Two folding blades need a hub that joins them to the rotor shaft of a quadcopter. Heights are in mm above the pod's rim, on the rotor axis.

The shaft is 1.96 mm across, with two flats 1.5 apart from z 24.7 up to its end at z 30. A retaining washer sits in its groove from z 28.8 and holds the hub down. The pod's fixed roof lies at z 22.4; if someone leans on the propeller, the hub should land there and spare the gear teeth in the pod. All heights are as in flight, when lift holds the shaft up. A push lowers the shaft by 0.1 mm, until its gear wheel sits on the lower bush; the teeth jam at 0.104 mm, where their backlash is used up.

Each blade has an eye 3.4 thick with a 3.65 bore. It swings about an axis 8.7 from the rotor's, its eye's middle at z 27.0, and must stay free. A flat cap closes the top at z 28.8, with 1.6 holes for 1.4 mm screws on the blades' axes.

At 5,700 rpm each blade pulls outward with 20 N, and the shaft brings 10.9 mN·m. Crashes are common. Quantity: 400,000 a year.

Crashes ask for a tough plastic, so the hub is moulded in PA6. It is a plate 25 mm long, 7.6 mm wide and 2 mm thick, with a post for each blade.

The posts are 3.4 mm across and rise 3.6 mm to the cap. The cap seats on them and not on the blades, which leaves 0.1 mm above and below each eye however tight the screws are. The posts are moulded without draft, as they are journals. Even if the cap gave no support, a blade would bend its post with 20 N × 1.8 mm / 3.8 mm³ = 9 MPa.

A central boss lengthens the grip on the shaft. Its bore is 1.93 mm and closes to two flats 1.47 mm apart, a light press that removes rattle. The flats begin at z 24.7 and rest on the ends of the shaft's own.

Below the plate the boss runs down to z 22.45, 0.05 mm over the roof: clear in flight, and low enough to catch a push while the shaft still has 0.05 mm to sink. With a boss that ended at z 22.7, the shaft would stop after 0.1 mm with the boss still 0.2 mm off the roof, so the lower bush would take the load, and the teeth would too once the bush gave 0.004 mm. The 0.05 mm left in flight is less than mouldings may stray, so the mould is first cut for z 22.7 and then deepened to suit the first arms. At rest the hub sits on the roof until lift raises it.

The part in build123d (millimetres):

```python
"""Propeller hub."""

import math
from build123d import *

def both(x, y):
    """A place on the left and its twin on the right."""
    return [(x, y), (-x, y)]


DRAFT = 1
RIB_DRAFT = 0.6
SMALL_PILOT = 1.1
POD_H = 22.4
JOURNAL_D = 1.96
FLATS, FLATS_Z, HUB_GRIP = 1.5, 24.7, 0.03  # two flats turn the hub, and their ends stop it
HUB_Z, HUB_T, HUB_W, HUB_BOSS = 23.2, 2, 7.6, 4.6
HUB_FOOT = POD_H + 0.05  # the boss's lower end: a push on the propeller lands on the pod's roof before the shaft has sunk by its 0.1
POST_X = 8.7
BLADE_POST = 3.4
EYE_T = 3.4
EYE_PLAY = 0.1
CAP_Z = HUB_Z + HUB_T + EYE_T + 2 * EYE_PLAY


def tan(degrees):
    return math.tan(math.radians(degrees))


def abreast(x, y):
    """A place and its twin across the x axis."""
    return [(x, y), (x, -y)]


def peg(at, root, tip, d, draft=RIB_DRAFT):
    """A drafted boss or cored hole along z, d across at its tip."""
    base = Plane((*at, root), z_dir=(0, 0, math.copysign(1, tip - root)))
    if not draft:
        return Solid.make_cylinder(d / 2, abs(tip - root), base)
    return Solid.make_cone(d / 2 + abs(tip - root) * tan(draft), d / 2, abs(tip - root), base)


def bore(at, z0, z1, d):
    """A short hole or post along z, without draft."""
    return peg(at, z0, z1, d, 0)


def lead_in(at, mouth, floor, d):
    way = math.copysign(1, floor - mouth)
    return Solid.make_cone(d / 2 + 0.3, d / 2 - 0.1, 0.4, Plane((*at, mouth - way * 0.1), z_dir=(0, 0, way)))


def seat(at, mouth, floor, d):
    """The straight bore of a press fit, with its lead-in."""
    return bore(at, mouth, floor, d).fuse(lead_in(at, mouth, floor, d))


def inward(points, by):
    """An anticlockwise outline with every side moved inward."""
    out = []
    for a, b, c in zip(points[-1:] + points[:-1], points, points[1:] + points[:1]):
        m, n = (Vector(p[1] - q[1], q[0] - p[0]).normalized() for p, q in ((a, b), (b, c)))
        out.append(tuple(Vector(b) + (m + n) * (by / (1 + m.dot(n))))[:2])
    return out


def flat(points, z, radius=0):
    face = Face(Wire.make_polygon([(x, y, z) for x, y in points]))
    return face.fillet_2d(radius, face.vertices()) if radius else face


def slab(points, root, tip, draft=DRAFT, radius=0):
    """A prism along z on an anticlockwise outline at its root, narrowing toward its tip."""
    if not draft:
        return Solid.extrude(flat(points, root, radius), (0, 0, tip - root))
    if radius:
        lean = abs(tip - root) * tan(draft)
        return Solid.make_loft([flat(points, root, radius).outer_wire(), flat(inward(points, lean), tip, max(radius - lean, 0.3)).outer_wire()], ruled=True)
    return Solid.extrude_taper(flat(points if tip > root else points[::-1], root), (0, 0, tip - root), draft)


def oblong(x0, x1, y0, y1):
    (x0, x1), (y0, y1) = sorted((x0, x1)), sorted((y0, y1))
    return [(x0, y0), (x1, y0), (x1, y1), (x0, y1)]


def brick(x0, x1, y0, y1, z0, z1, radius=0):
    return slab(oblong(x0, x1, y0, y1), z0, z1, 0, radius)


with BuildPart() as hub:
    with BuildSketch(Plane.XY.offset(HUB_Z)):
        SlotCenterToCenter(2 * POST_X, HUB_W)
    extrude(amount=HUB_T, taper=DRAFT)
    add([peg((0, 0), HUB_Z + HUB_T, CAP_Z, HUB_BOSS), peg((0, 0), HUB_Z, HUB_FOOT, HUB_BOSS)])
    add([bore(at, HUB_Z + HUB_T, CAP_Z, BLADE_POST) for at in both(POST_X, 0)])  # straight journals; the cap seats on them, so the blades stay free
    add([seat(at, CAP_Z, HUB_Z, SMALL_PILOT) for at in both(POST_X, 0)], mode=Mode.SUBTRACT)
    flats = [brick(-2, 2, y, 2 * y, FLATS_Z, CAP_Z) for _, y in abreast(0, (FLATS - HUB_GRIP) / 2)]
    add(seat((0, 0), HUB_FOOT, CAP_Z, JOURNAL_D - HUB_GRIP).cut(*flats), mode=Mode.SUBTRACT)  # a light press; the clip holds it on

result = hub.part
```
